In a walking sculpture, a crank rocks a lever at the top of each leg. The link between them is wanted.

Requirements, with sideways positions from the middle of the leg bay:
- Joins a 6 mm crank pin to a 4 mm pin in the lever, 80.5 mm between centres. It turns on both, all the way round on the crank pin.
- On the crank pin it has the room from 5.05 to 9.5 mm, between a steel ring of 12 mm outside diameter and a spacer of 10 mm.
- At the lever it enters a slot from 3.8 to 9.8 mm, whose floor lies 5.7 mm from the pin's centre.
- Pull and push up to 65 N.
- No oil: it stands in a gallery. Twelve are needed a year.

The common room at both ends is 4.45 mm wide, so a flat strip of 4 mm plywood fits with side play and needs no step. It is laser-cut, and its two holes are drilled so that the pins run on clean wood: 6.2 mm for the crank pin and 4.1 mm for the lever pin.

The bar is 9 mm wide with a round end of 4.5 mm radius, which clears the slot's floor by 1.2 mm. At the small hole, (9 - 4.1) x 4 = 19.6 mm² carries 65 N at 3.3 MPa. The pin presses on 4 x 4 mm with 4.1 MPa.

A 9 mm bar would leave only 1.4 mm beside the crank pin's hole. That end therefore grows to an eye of 7.5 mm radius, with 4.4 mm of wood all round and a full face for the steel ring. Radii of 10 mm blend the eye into the bar.

The model, in build123d:

```python
"""Upper link. The crank pin's axis is at x = y = 0. z points away from the middle of the leg bay, and z = 0 lies 5.2 mm from it."""

from build123d import *

THIN_PLY = 4.0
UPPER_LINK = 80.5  # from the crank pin's centre to the lever pin's
PIVOT_HOLE = 4.1
BAR_WIDTH, EYE_RADIUS, EYE_BLEND = 9, 7.5, 10
CRANK_PIN_HOLE = 6.2
length = UPPER_LINK

with BuildPart() as link:
    with BuildSketch() as outline:
        SlotCenterPoint((length / 2, 0), (0, 0), BAR_WIDTH)
        Circle(EYE_RADIUS)
        fillet([v for v in outline.vertices() if 0 < v.X < EYE_RADIUS and abs(v.Y) > 1], EYE_BLEND)
        Circle(CRANK_PIN_HOLE / 2, mode=Mode.SUBTRACT)
        with Locations((length, 0)):
            Circle(PIVOT_HOLE / 2, mode=Mode.SUBTRACT)
    extrude(amount=THIN_PLY)

result = link.part
```
